- Shows, as a red glow, that an oven is running; a small neon lamp stands behind it.
- Datum: the flat front of a steel bracket, distances measured forwards, all centred on the lamp.
- Fascia: its inner face is at 17 mm and its outer face at 19.5 mm. The opening is a round-ended slot, 35.3 x 10.3 mm, with 7 mm free all round it behind.
- Lamp: 6 mm in diameter, 6.8 mm at its root, reaching 16.2 mm forwards.
- The lens goes on before the fascia, and must not fall out or be pushed in by a finger.
- Light should not leak into the fascia's hollow.
- Temperature about 90 °C; live lamp leads lie behind the bracket.
- Make 100,000 a year.

The lens can be held by what is already there: bracket behind, fascia in front. I make it a deep cap that fills the 17 mm between them, so it needs no clip, glue or screw. It is moulded in red polycarbonate, which is clear, tough at 90 °C and available in a flame-retardant grade.

The skirt is 37.2 x 12.2 mm at the bracket and 17 mm high. Its shoulder lies behind the fascia and overlaps the slot by about 0.65 mm all round. A finger's push goes down the skirt into the bracket. The skirt also surrounds the lamp, but its wall is 2.1 mm of the same clear red plastic, and bare it would let light into the hollow over its whole 17 mm. So the skirt's outside gets an opaque black coat from the bracket to the shoulder, in a paint made for polycarbonate. A cup that seats on the shoulder masks the window, which stays bare.

The window itself is 35 x 10 mm, 0.15 mm clear of the slot on each side. It stands 1.5 mm proud with a 1.5 mm radius.

Inside, the hollow is 8 mm wide at the bracket, clear of the lamp's 6.8 mm root, and ends 3.3 mm beyond its tip. One degree of draft lets a two-plate mould open, and the gate sits at the hidden end of the skirt.

The model, in FreeCAD:

```python
"""Lens. A deep cap: its shoulder lies behind the fascia, its skirt on the control bracket."""

import math

import FreeCAD as App
import Part
from FreeCAD import Vector

FRONT = 19
T = 0.5
WALL, DRAFT = 2.5, 1  # mouldings
LENS_L = 35
LENS_W = 10


def mound(length, width, h, taper):
    """A tapered pad on z = 0, by the sizes of its foot."""
    r1 = width / 2
    r2 = r1 - h * math.tan(math.radians(taper))
    x = (length - width) / 2
    z_axis = Vector(0, 0, 1)

    profile = Part.makePolygon([
        Vector(-x, -r1, 0),
        Vector(-x, r1, 0),
        Vector(-x, r2, h),
        Vector(-x, -r2, h),
        Vector(-x, -r1, 0),
    ])
    middle = Part.Face(profile).extrude(Vector(2 * x, 0, 0))

    half_cone = Part.makeCone(r1, r2, h, Vector(0, 0, 0), z_axis, 180)
    right = half_cone.rotated(Vector(0, 0, 0), z_axis, -90).translated(Vector(x, 0, 0))
    left = half_cone.rotated(Vector(0, 0, 0), z_axis, 90).translated(Vector(-x, 0, 0))
    return middle.multiFuse([right, left]).removeSplitter()


def lens_room():
    return mound(LENS_L - 2, LENS_W - 2, FRONT + T, DRAFT)


skirt = FRONT - WALL + T  # painted black outside, to keep light out of the fascia's hollow
lens = mound(LENS_L + 2.2, LENS_W + 2.2, skirt, DRAFT)
lens = lens.fuse(
    mound(LENS_L, LENS_W, WALL + 1.5, DRAFT).translated(Vector(0, 0, skirt))
).removeSplitter()
top = skirt + WALL + 1.5
lens = lens.makeFillet(1.5, [e for e in lens.Edges if e.BoundBox.ZMin > top - 0.01])
lens = lens.cut(lens_room())

result = lens
Part.show(result)
```
